Design the driven arm of a geared pair. Datum: its hub axis, y 0 at the arm's back, y to the rear, x toward the tip, z up.

The driving hub is at x −22.5: 18 teeth, module 1.25, 20°, addendum 1 mm, 6 mm wide, with a gap on the centre line when both arms are level. Backlash is 0.3 mm, stall torque 0.15 N·m.

The arm is fixed to a steel pin with a 4.55 mm seat 6 mm long and a 7.6 × 1.8 mm head in front. Behind, a yoke 3 mm thick starts at y 1, with a 9.6 mm hole round the axis. In that hole a bush flange faces you at y 3. A 2 mm stop pin stands at z 7.1 and reaches forward to y −2.4.

The arm swings 25° up and 10° down, and must stop within 5° beyond. It reaches at least 80 mm and carries 5 g at the tip. 100 a year.

The teeth pass on the servo's torque: 150 / 11.25 = 13 N at stall. With a 1.9 mm root and a 2.3 mm high tooth, 6 mm wide, that is 8.5 MPa. PETG carries this, and is tough enough for the pressed pin.

The arm is a flat 6 mm blade reaching 92 mm, with three slots through it; the one at the tip can take a small attachment. It is printed on its face with the boss up, so each tooth's outline lies within the layers.

The boss, 8.6 mm across, reaches into the yoke's hole and ends at y 2.8, 0.2 mm from the bush. With a 2.6 mm recess in front for the pin's head, the bore is 6.2 mm long and holds the whole of the pin's seat. It is reamed to 4.5 mm, for a 0.05 mm press.

A curved slot in the back, 2.6 mm wide and 2.8 mm deep at radius 7.1 mm, takes the stop pin and ends the swing about 3.4° past the range. If the servo stalls there, the pin presses on the slot's end with 150 / 7.1 = 21 N. Over 2 mm of width and 2.4 mm of depth that is 4.4 MPa, which PETG carries too.

CAD program (build123d, mm):

```python
"""Arm right."""

from math import acos, cos, degrees, pi, radians, sin, sqrt, tan
from build123d import *

M3_CLEAR, M3_HEAD, M3_HEAD_DEPTH = 3.4, 6.6, 3.2
M25_CLEAR = 2.9
SEAM = 0.4  # chamfer that marks a seam
LEAD_IN = 0.4
LAYER = 0.2
MODULE, TEETH, PRESSURE, BACKLASH = 1.25, 18, 20, 0.3
ADDENDUM, DEDENDUM = 0.8 * MODULE, 1.05 * MODULE  # stub teeth that mesh with the hubs 0.3 off their distance
ARM_T, ARM_GAP, ARM_EDGE = 6, 1, 0.4
ARM_UP, ARM_DOWN = 25, 10
BOW_TOP, BOW_BOTTOM, KNEE_R = ((46, 42), 55.8), ((45, 38.5), 64), 12  # centre and radius of the arm's edges, from its hub
TIP_AT, TIP_W, TIP_SLOPE = (85, -17.5), 13.4, 12
BOW_SLOTS = [(((11.5, -8.2), (24.5, -14.6), (36.5, -18.6)), 3.4), (((45, -19.2), (53.5, -18.3), (62.5, -16)), 2.8)]
TIP_SLOT_L, TIP_SLOT_W = 14, 4.2
HEX_RECESS, ROUND_RECESS, RECESS_DEPTH = 4.3, 10, 2.6
YOKE_T = 3
HEAD_T = 3
HEAD_BACK = YOKE_T + HEAD_T
CAP_H = 4
SPLINE_L = 4
SERVO_PLAY = 0.2
HORN_D = 7
HORN_WEB = 1
HORN_REACH = 8.5
HORN_TIP = 4
HORN_DIP = 35
ARM_SERVO_Y = HEAD_BACK + SERVO_PLAY
HORN_FACE = ARM_SERVO_Y - CAP_H - SPLINE_L - HORN_WEB
FLANGE_T = 1
END_PLAY = 0.2
PIN_SEAT = 4.5
HUB_BOSS_D = 8.6
HUB_BOSS_END = YOKE_T - FLANGE_T - END_PLAY
STOP_R = 7.1
STOP_SLOT_W = 2.6
STOP_SLOT_DEPTH = 2.8
STOP_PAST = 1
Y = Vector(0, 1, 0)
CUT = Mode.SUBTRACT
STANDING = (Align.CENTER, Align.CENTER, Align.MIN)


def facing(at, way, x_dir=None):
    """The place whose z axis starts at a point and runs the given way."""
    return Plane(origin=at, z_dir=way, x_dir=x_dir).location


def front(y):
    """Sketch plane seen from the front; it extrudes toward the viewer."""
    return Plane.XZ.offset(-y)


def boss(at, way, d, length, mode=Mode.ADD):
    with Locations(facing(at, way)):
        Cylinder(d / 2, length, align=STANDING, mode=mode)


def bore(at, way, d, depth, lead_in=0):
    boss(at, way, d, depth, CUT)
    if lead_in:
        with Locations(facing(at, way)):
            Cone(d / 2 + lead_in, d / 2, lead_in, align=STANDING, mode=CUT)


def counterbore(at, way, through, d=M3_CLEAR, head=M3_HEAD, depth=M3_HEAD_DEPTH, bridged=False):
    """bridged: it opens on the printer's bed, and a slot and a square, a layer each, carry its floor."""
    bore(at, way, d, through)
    bore(at, way, head, depth)
    if bridged:
        with Locations(facing(Vector(at) + way * depth, way)):
            Box(d, sqrt(head ** 2 - d ** 2), LAYER, align=STANDING, mode=CUT)
            Box(d, d, 2 * LAYER, align=STANDING, mode=CUT)


def rim(part, axis, end):
    """The edges round a part's first (0) or last (-1) face along an axis."""
    return part.faces().sort_by(axis)[end].outer_wire().edges()


def polar(r, angle):
    return r * cos(radians(angle)), r * sin(radians(angle))


def corners_near(sketch, points):
    return [sketch.vertices().sort_by_distance((*p, 0))[0] for p in points]


def horn_plan(plane, grow=0):
    root, tip = HORN_D / 2 - 0.5 + grow, HORN_TIP / 2 + grow
    with BuildSketch(plane) as plan:
        Polygon((0, -root), (HORN_REACH, -tip), (HORN_REACH, tip), (0, root), align=None)
        Circle(HORN_D / 2 + grow)
        with Locations((HORN_REACH, 0)):
            Circle(tip)
    return plan.sketch


def hub_plane(side, y):
    """Sketch plane at a hub, with x toward the arm's tip and y up."""
    return Plane(origin=(0, y, 0), x_dir=(side, 0, 0), z_dir=(0, -side, 0))


def gear_plan(plane, phase):
    """Involute stub teeth; phase is the angle of one tooth's middle."""
    pitch = MODULE * TEETH / 2
    base, tip, root = pitch * cos(radians(PRESSURE)), pitch + ADDENDUM, pitch - DEDENDUM
    involute = lambda r: tan(acos(base / r)) - acos(base / r)
    half = lambda r: degrees((pi * MODULE - BACKLASH) / 4 / pitch + involute(pitch) - involute(r))
    radii = [base + (tip - base) * share for share in (0, 0.15, 0.4, 0.7, 1)]
    with BuildSketch(plane) as gear:
        with BuildLine():
            for k in range(TEETH):
                at = phase + k * 360 / TEETH
                for flank in (-1, 1):
                    Line(polar(root, at + flank * half(base)), polar(base, at + flank * half(base)))
                    Spline(*[polar(r, at + flank * half(r)) for r in radii])
                CenterArc((0, 0), tip, at - half(tip), 2 * half(tip))
                CenterArc((0, 0), root, at + half(base), 360 / TEETH - 2 * half(base))
        make_face()
    return gear.sketch


def blade_plan(plane):
    """An arm's outline: a bow from the hub, a knee, and a straight tip; with its three slots."""
    tip, along = Vector(TIP_AT), Vector(polar(1, 180 - TIP_SLOPE))
    up = Vector(along.Y, -along.X)
    knees, roots = [], []
    with BuildSketch(plane) as blade:
        with BuildLine():
            for edge, (centre, r) in ((1, BOW_TOP), (-1, BOW_BOTTOM)):
                centre, end = Vector(centre), tip + up * edge * TIP_W / 2
                reach = (centre - end).dot(along)
                knees.append(end + along * (reach - sqrt(reach ** 2 - (centre - end).length ** 2 + r * r)))
                roots.append(centre + Vector(polar(r, 225)))
                ThreePointArc(roots[-1], centre - Vector(0, r), knees[-1])
                Line(knees[-1], end)
            ThreePointArc(tip + up * TIP_W / 2, tip - along * TIP_W / 2, tip - up * TIP_W / 2)
            Line(*roots)
        make_face()
        fillet(corners_near(blade, [(k.X, k.Y) for k in knees]), KNEE_R)
        for points, width in BOW_SLOTS:
            SlotArc(Edge.make_three_point_arc(*points), width, mode=CUT)
        SlotCenterPoint(tip + along * TIP_SLOT_L / 2, tip, TIP_SLOT_W, mode=CUT)
    return blade.sketch


side = 1

back = hub_plane(side, 0)
with BuildPart() as limb:
    extrude(blade_plan(back), ARM_T, dir=-Y)
    chamfer(limb.faces().sort_by(Axis.Y)[0].edges(), ARM_EDGE)
    extrude(gear_plan(back, 0 if side > 0 else 180 / TEETH), ARM_T, dir=-Y)
    if side > 0:
        boss((0, 0, 0), Y, HUB_BOSS_D, ARM_GAP + HUB_BOSS_END)
        chamfer(rim(limb, Axis.Y, -1), LEAD_IN)
        counterbore((0, -ARM_T, 0), Y, ARM_T + ARM_GAP + HUB_BOSS_END, PIN_SEAT, ROUND_RECESS, RECESS_DEPTH, bridged=True)
        bore((0, -ARM_T, 0), Y, ROUND_RECESS, RECESS_DEPTH, SEAM)
        with BuildSketch(back):
            SlotArc(Edge.make_three_point_arc(*[polar(STOP_R, 90 + turn) for turn in (ARM_DOWN + STOP_PAST, 0, -ARM_UP - STOP_PAST)]), STOP_SLOT_W)
        extrude(amount=STOP_SLOT_DEPTH, dir=-Y, mode=CUT)
    else:
        extrude(horn_plan(Plane(back.location * Rot(0, 0, -HORN_DIP)), 0.1), -HORN_FACE - ARM_GAP, dir=-Y, mode=CUT)
        with BuildSketch(front(-ARM_T)) as recess:
            RegularPolygon(HEX_RECESS, 6, rotation=90)
            fillet(recess.vertices(), 1.5)
        extrude(amount=-RECESS_DEPTH, mode=CUT)
        counterbore((0, 0, 0), -Y, ARM_T, M25_CLEAR, HORN_D, -HORN_FACE - ARM_GAP, bridged=True)

result = limb.part
```
